The filling lid of a drone's pesticide tank closes on a raised rim, and this seal must keep the liquid in while the aircraft tilts and shakes. The mouth's centre is the datum. The rim's top is a flat land about 2.3 mm wide, and its inner edge measures 53 x 137 mm. With the lid snapped shut, 2.7 mm remain between the land and the lid's flat inner face. From that face stands a low spigot, 52.1 x 136.1 mm outside with 12 mm corners, which can locate the seal. The face is clear to 84 x 164 mm. A hand closes the lid many times a day. Two lids per aircraft make 3,000 a year.

A snap lid shut by hand can't squeeze solid rubber far, so the seal is soft closed-cell EPDM foam, which doesn't soak up liquid. It is die cut from 4 mm sheet. Shut, the lid presses it to 2.7 mm, a squeeze of about a third, which leaves travel for an uneven rim or a slightly bowed lid.

The ring should grip the spigot without glue, so that a worn seal pulls off by hand. So the opening is 50 x 134 mm with 11 mm corners, and the ring's inner edge stretches about 2% onto the spigot. An opening of 52 x 136 mm would be only 0.1 mm smaller than the spigot, while die-cut foam easily varies by 0.5 mm, so a ring might sit loose and drop off the open lid.

The ring is 13 mm wide all round, 76 x 160 mm outside. On the spigot it spreads to about 78 x 162 mm at most, which the lid's clear face still takes. There the rim's land presses on it from 0.5 to 2.8 mm outside the inner edge; the rest gives the strip enough body to keep its shape and stay flat when handled. Both faces are alike, so it can't be fitted upside down.

The part in CadQuery (millimetres):

```python
"""Lid seal."""

import cadquery as cq

MOUTH_W = 52
MOUTH_L = 136
GASKET_T = 4


def flat_seal(width, grip=0):
    """The opening is smaller than the mouth by grip all round."""
    opening = (
        cq.Workplane("XY")
        .rect(MOUTH_W - 2 * grip, MOUTH_L - 2 * grip)
        .extrude(GASKET_T)
        .edges("|Z")
        .fillet(12 - grip)
    )
    return (
        cq.Workplane("XY")
        .rect(MOUTH_W + 2 * width, MOUTH_L + 2 * width)
        .extrude(GASKET_T)
        .edges("|Z")
        .fillet(12 + width)
        .cut(opening)
    )


def make_lid_seal():
    return flat_seal(12, grip=1)  # stretches about 2% onto the lid's spigot


result = make_lid_seal()
```
